This ring is the middle member of a tonearm's gimbal. Datum: the point where its upright and level axes cross.

- Upright axis: ball bearings 3 × 7 × 3 mm, in the ring, outer faces 14 mm above and below. The frame's faces are at 14.5 mm. Five thin wires come down this axis.
- Level axis: M4 × 0.5 pivot screws, held by the ring, each with 7.5 mm of thread and a journal 3 mm across and 3 mm long ahead of it, 10.5 mm in all. The journals reach into bearings in the arm's block, whose ends are at ±14.5 mm. A 2 mm nut locks each screw against the ring's outer end. The block's body is 16 mm across.
- Parked, the level axis stands 36.5° from the frame's plane. The inward swing must end 43° later, on a rubber buffer on the frame: 22 mm from the upright axis, 11.5 mm below the level one, its face 4.5 mm from the frame's mid-plane.
- A 3 mm pin for the bias spring hangs down 9.5 mm from the upright axis, 50° from the level axis.

The arm weighs about 2 N. 3,000 a year.

Two crossed axes, a stop and a pin seat on one small ring suit a die casting. Aluminium A380 keeps the swinging mass low, and only the bores are machined.

The ring is 6 mm thick, with a wall of about 3.3 mm all round, which fills evenly. Its opening is 32.4 mm wide and bulges to 19.4 mm high in the middle, so the 16 mm block can tilt in it.

Bosses above and below reach to 14 mm, 0.5 mm short of the frame. Each has a seat reamed to 7.02 mm, which lets the bearing slide in to be bonded; a press fit would pinch so small a race. A 5 mm hole behind the seats lets the wires through. On the level axis, bosses out to 20 mm are threaded for the pivot screws.

A finger runs out low on one side, to 23.5 mm from the upright axis, and meets the buffer near its end. Its thick root is also the seat for the spring's pin, so one lump of metal does both jobs.

CAD program (CadQuery, mm):

```python
"""Gimbal ring."""

from math import cos, radians, sin, sqrt, tan
import cadquery as cq

SKATE_R = 9.5
SKATE_ANGLE = -50
SKATE_PIN_D = 3
FRAME_T = 6
GIMBAL_H = 14
GIMBAL_W = 20
TRUNNION = 14.5
BEARING_SEAT = 7.02
BEARING_W = 3
STOP_X = 0.1
STOP_L = 23.5
STOP_W = 4.5
STOP_T = 4.3


def polar(r, angle):
    return r * cos(radians(angle)), r * sin(radians(angle))


def turned(*points):
    """A solid of revolution about z from (radius, height) points."""
    return cq.Workplane("XZ").polyline(points).close().revolve(360, (0, 0), (0, 1))


def boss(d, z0, z1):
    """A boss with crowned ends, which draws sideways out of a die."""
    return turned((0, z0), (2, z0), (d / 2, z0 + 0.15), (d / 2, z1 - 0.15), (2, z1), (0, z1))


def bearing_seat(z):
    """The cone that the drill leaves touches only the outer race."""
    return turned((0, z - BEARING_W - 2.1), (BEARING_SEAT / 2, z - BEARING_W), (BEARING_SEAT / 2, z), (0, z))


def make_gimbal_ring(cast=False):
    frame = barrel(GIMBAL_W - 0.5, 7.5, GIMBAL_H - 1, 3)
    window = barrel(TRUNNION + 1.7, 5.8, 9.7, 1.5, draft=-1)
    body = frame.cut(window).mirror("XZ", union=True)

    for width, length in ((STOP_W, STOP_L), (SKATE_R, SKATE_R + 1)):  # the finger that meets the buffer, and the seat of the pin
        finger = (
            cq.Workplane("XZ", origin=(STOP_X, 0, 0.3 - GIMBAL_H))
            .rect(width, STOP_T, centered=False)
            .extrude(length, taper=1)
        )
        body = body.union(finger)

    upright, level = (0, 180), (90, -90)
    for a in upright:
        body = body.union(boss(10, GIMBAL_H - 4.5, GIMBAL_H).rotate((0, 0, 0), (0, 1, 0), a))
    for a in level:
        body = body.union(boss(9, TRUNNION + 1, GIMBAL_W).rotate((0, 0, 0), (0, 1, 0), a))
    if cast:
        return body

    for a in upright:
        body = body.cut(bearing_seat(GIMBAL_H).rotate((0, 0, 0), (0, 1, 0), a))
    body = body.cut(cq.Workplane("XY", origin=(0, 0, -GIMBAL_H)).circle(5 / 2).extrude(2 * GIMBAL_H))
    body = body.cut(cq.Workplane("YZ", origin=(-GIMBAL_W, 0, 0)).circle(4 / 2).extrude(2 * GIMBAL_W))

    # for the anti-skate pin
    pin = (
        cq.Workplane("XY", origin=(*polar(SKATE_R, SKATE_ANGLE), -GIMBAL_H))
        .circle(SKATE_PIN_D / 2)
        .extrude(8)
    )
    return body.cut(pin)


def barrel_outline(width, side, crown, corner, inset=0):
    """A rectangle with crowned long sides and round corners, drawn in by inset."""
    r = (width**2 + (crown - side) ** 2) / (2 * (crown - side))
    centre = crown - r
    width, crown, corner = width - inset, crown - inset, corner - inset
    side = centre + sqrt((r - inset) ** 2 - width**2)
    return (
        cq.Sketch()
        .arc((-width, -side), (0, -crown), (width, -side))
        .segment((width, -side), (width, side))
        .arc((width, side), (0, crown), (-width, side))
        .segment((-width, side), (-width, -side))
        .assemble()
        .vertices()
        .fillet(corner)
        .reset()
    )


def barrel(width, side, crown, corner, draft=1):
    """Half the thickness of the frame, with draft from the parting plane."""
    depth = FRAME_T / 2
    near = barrel_outline(width, side, crown, corner)
    far = barrel_outline(width, side, crown, corner, depth * tan(radians(draft)))
    return cq.Workplane("XZ").placeSketch(near, far.moved(cq.Location(cq.Vector(0, 0, depth)))).loft()


result = make_gimbal_ring()
```
